Two shear blades need a fixed bearing that stands out from one side plate.
- Plate: 1.5 mm thick, with a 7.0 mm hole. An M5 x 25 button-head screw comes through from behind. It must hold this part tight and run on through the blades to carry a nut.
- Stack, from the plate's inner face: a 1 mm washer starting at 5.5 mm, two blades of 2 mm, then another 1 mm washer. The blades' bores are 8.0 mm, the washers' 8.2 mm.
- A bush in front of the stack must be centred by this part. It has an 8.2 mm recess, 1 mm deep, with a 0.3 mm chamfer at its mouth.
- A torsion spring of 13.2 mm inside diameter surrounds the first 5.5 mm and shrinks by 0.4 mm in use.
- Each blade swings 16° and may load the bearing with 350 N.
- Oiled by hand; 1,200 pieces a year.

The blades rub on this part at every cut, so it wants a hard skin over a core that still takes a thread. I turn it from 16MnCr5, case-harden only the journal and grind it.

The body is 12 mm in diameter and 5.5 mm long. It puts the first washer in its place and stays inside the spring when that winds down to 12.8 mm. The journal is 7.96 mm in diameter, with 0.04 mm of play in the blades. Its 6.7 mm length passes the 6 mm stack by 0.7 mm, and the chamfer on its end is only 0.1 mm: 0.6 mm of full diameter sits in the recess, 0.3 mm of it past the recess's own chamfer, where it centres the bush, and the end stays 0.3 mm off the recess's floor. A 6.3 mm journal with a 0.3 mm chamfer also passes the stack, but the chamfer uses up all of the 0.3 mm: no full diameter enters the recess and the bush is not centred.

The M5 thread lies in the soft body, and the journal is bored clear to 5.2 mm. With 350 N on both blades in the same direction, 2 and 4 mm from the journal's root, bending is 2,100/33 mm³ = 64 MPa.

A 6.96 mm spigot, 1.3 mm long, centres the part and stays short of the plate's outer face, so the screw clamps the plate.

CAD program (CadQuery, mm):

```python
"""Pivot spacer. Its body stands on the rear plate at z = 0; the blades turn on the journal above it."""

import cadquery as cq

M5 = (5, 0.8)
GAP = 17  # between the inner faces of the two side plates; the blades meet midway
MOUTH = 0.3  # chamfer on the spigot's end
BLADE_T = 2
JOURNAL_D = 7.96
JOURNAL_L = 6.7  # through the blades and washers, and 0.7 into the bush's recess
JOURNAL_END = 0.1  # chamfer on the journal's end, small so that full diameter centres the bush
THRUST_T = 1
SPACER_D = 12  # the arbor of the opening spring
SPIGOT_D = 6.96
SPIGOT_L = 1.3
BOLT_CLEAR, BOLT_RUN_OUT = 5.2, 1.5  # the spacer is bored clear inside its journal, and where the bolt's thread runs out
UNDERCUT = (0.2, 0.5)  # depth and width at the spacer's shoulders
THRUST_OUT = BLADE_T + THRUST_T
SPACER_L = GAP / 2 - THRUST_OUT

spacer = (
    cq.Workplane("XY")
    .circle(SPACER_D / 2)
    .extrude(SPACER_L)
    .faces(">Z")
    .workplane()
    .circle(JOURNAL_D / 2)
    .extrude(JOURNAL_L)
    .faces("<Z")
    .workplane()
    .circle(SPIGOT_D / 2)
    .extrude(SPIGOT_L)
)
spacer = spacer.faces("<Z").edges().chamfer(MOUTH)
spacer = spacer.faces(">Z").edges().chamfer(JOURNAL_END)

depth, width = UNDERCUT
for diameter, z in ((JOURNAL_D, SPACER_L), (SPIGOT_D, -width)):
    undercut = (
        cq.Workplane("XY", origin=(0, 0, z))
        .circle(diameter / 2 + depth)
        .circle(diameter / 2 - depth)
        .extrude(width)
    )
    spacer = spacer.cut(undercut)

spacer = spacer.faces(">Z").workplane(origin=(0, 0, 0)).cboreHole(M5[0], BOLT_CLEAR, JOURNAL_L)
spacer = spacer.faces("<Z").workplane(origin=(0, 0, 0)).hole(BOLT_CLEAR, BOLT_RUN_OUT)

result = spacer
```
